One arm carries a trailing wheel of 560 mm diameter from a yoke above it, on the wheel's inner side only. The yoke is a 60 mm wide tube with corners of 6 mm outside radius, whose flat underside is 565 mm above ground and reaches 225 mm inboard of the wheel's middle plane. The tyre's inner face is 137 mm inboard of that plane, and mud needs at least 15 mm beside it. The wheel's axis is 280 mm above ground and 178 mm behind the swivel axis, and its axle has a 32 mm root to be fixed in the arm. At the tyre's contact act 1,630 N upward and up to 1,362 N rearward. Stones, mud and washing are normal. Plan for 40 arms a year.

A straight arm at 32° gives the trail by itself: 285 mm of drop × tan 32° = 178 mm. It needs one angled saw cut at the yoke, and no bend.

At the yoke the trailing-plane moment is 1,362 × 0.565 + 1,630 × 0.178 = 1,060 N m. A 50 × 50 × 3 mm tube has a section modulus of about 7,790 mm³, so that gives 136 MPa. The wheel's sideways offset adds about 16 MPa and some twist, which a closed section resists well. S355 tube therefore suffices.

I centre the arm 185 mm inboard. It then clears the tyre by 23 mm and lies fully under the yoke. Its cut end is 50 / cos 32° = 59 mm long, though, and the yoke's flat is only 60 − 2 × 6 = 48 mm wide. The arm's front and rear walls therefore end under the yoke's rounded corners, where a gap opens to 3.6 mm at their outer faces. These walls carry the bending, so the weld must fill that gap over their full 3 mm.

A 32.25 mm hole through both side walls takes the axle root, so it can be welded on both faces and its bending becomes a couple between the walls. The tube runs 45 mm past the hole's centre to leave metal round it.

CAD program (CadQuery, mm):

```python
"""Caster arm, drawn along its own axis: the origin is the middle of its cut end at the yoke's underside, z runs down the arm to the axle, and x points forward and down."""

import math
import cadquery as cq


def cos(a): return math.cos(math.radians(a))


def tan(a): return math.tan(math.radians(a))


MEDIUM_TUBE = (60, 60, 3)
ARM_TUBE = (50, 50, 3)
WELD_PLAY = 0.25
CASTER_R = 280
YOKE_Z = 595
YOKE_LOW = YOKE_Z - MEDIUM_TUBE[0] / 2
ARM_ANGLE = 32
ARM_TAIL = 45
ARM_LENGTH = (YOKE_LOW - CASTER_R) / cos(ARM_ANGLE)
STUB_ROOT_D = 32


def corner_radius(wall):
    return (2 if wall <= 6 else 1.5) * wall


width, depth, wall = ARM_TUBE
length = ARM_LENGTH + ARM_TAIL

bore = (
    cq.Workplane("XY", origin=(0, 0, -width))
    .rect(width - 2 * wall, depth - 2 * wall)
    .extrude(length + 2 * width)
    .edges("|Z")
    .fillet(corner_radius(wall) - wall)
)

# the end at the yoke is mitred about y
rise = width * tan(ARM_ANGLE)
mitre = (
    cq.Workplane("XZ")
    .polyline([(-width, rise), (width, -rise), (width, -2 * width), (-width, -2 * width)])
    .close()
    .extrude(depth, both=True)
)

stub_hole = (
    cq.Workplane("XZ", origin=(0, 0, ARM_LENGTH))
    .circle((STUB_ROOT_D + WELD_PLAY) / 2)
    .extrude(depth, both=True)
)

result = (
    cq.Workplane("XY", origin=(0, 0, -width))
    .rect(width, depth)
    .extrude(length + width)
    .edges("|Z")
    .fillet(corner_radius(wall))
    .cut(bore)
    .cut(mitre)
    .cut(stub_hole)
)
```
